An oil-filled subsea motor has a rolling diaphragm between its oil and the sea. A piston on the sea side must press on the diaphragm and show from outside how much oil is in reserve.

- Datum: the outer end of the housing's boss; distances run inward.
- The boss has a 6.5 mm hole, 3 mm long, then an 18 mm spring pocket down to 20 mm. Beyond that the bore is 31 mm wide, and opens to 34 mm by 25 mm down.
- The diaphragm is 0.4 mm thick, made for a 29 mm piston, and rolls on its side.
- The piston's outer face travels from 20 to 37 mm, and must stop at both ends. Filled, it stands at 27 mm.
- A spring, 17 mm across, presses on that face with 20 to 39 N.
- Sea water, silt, 500 m; no lubrication. 160 a year.

Sliding in silty water without grease calls for acetal: it can't corrode or seize in the aluminium boss. The piece is round throughout, so it is turned on the end of a rod and parted off.

The head is 29 mm across, as the diaphragm asks, and 11 mm long, which gives the fold a side to roll on. Its inner edge has a 1.5 mm radius so that it doesn't cut the fabric. The flat outer face seats the spring and stops on the bore's floor at 20 mm.

A 6 mm stem, 40 mm long, passes through the boss with 0.5 mm of play. It carries a groove for a 5 mm retaining clip. With the oil filled, the clip stands 10 mm outside the boss; as oil is lost it moves in, and at 37 mm it lands on the boss and stops the piston. The spring then pulls on it with only 20 N.

The part in FreeCAD (millimetres):

```python
"""Compensator piston. The diaphragm centres it and rolls on its side. The stem shows the oil's reserve, and its clip stops the piston when that is spent.
z runs outward: the outer end of the housing's boss is at z = 272, and the piston is drawn where it stands when filled."""

import FreeCAD as App
import Part
from FreeCAD import Vector

LEAD = 0.5  # lead-in chamfer
TAIL_END = 272
PISTON_D = 29
PISTON_T = 11
PISTON_EDGE = 1.5
PISTON_FLOOR, PISTON_STROKE, PISTON_RESERVE = 252, 17, 10
STEM_D = 6
STEM_CLIP = (5, 11, 0.7)
CLIP_GROOVE = 1.1  # for DIN 6799, as wide as the narrowest grooving tool


def edges_at(shape, z):
    """The edges centred at height z."""
    return [e for e in shape.Edges if abs(e.CenterOfMass.z - z) < 1e-4]


def groove(root, out, z, width):
    """A turned groove whose middle is at z."""
    base = Vector(0, 0, z - width / 2)
    return Part.makeCylinder(out / 2, width, base).cut(Part.makeCylinder(root / 2, width, base))


PISTON_Z = PISTON_FLOOR - PISTON_STROKE + PISTON_RESERVE  # its outer face
CLIP_Z = TAIL_END + PISTON_RESERVE

inner, end = PISTON_Z - PISTON_T, CLIP_Z + 3
piston = Part.makeCylinder(PISTON_D / 2, PISTON_T, Vector(0, 0, inner))
piston = piston.makeFillet(PISTON_EDGE, edges_at(piston, inner))
piston = piston.makeChamfer(LEAD, edges_at(piston, PISTON_Z))

stem = Part.makeCylinder(STEM_D / 2, end - PISTON_Z, Vector(0, 0, PISTON_Z))
stem = stem.makeChamfer(LEAD, edges_at(stem, end))
stem = stem.cut(groove(STEM_CLIP[0], STEM_D + 1, CLIP_Z + STEM_CLIP[2] - CLIP_GROOVE / 2, CLIP_GROOVE))

result = piston.fuse(stem).removeSplitter()
Part.show(result)
```
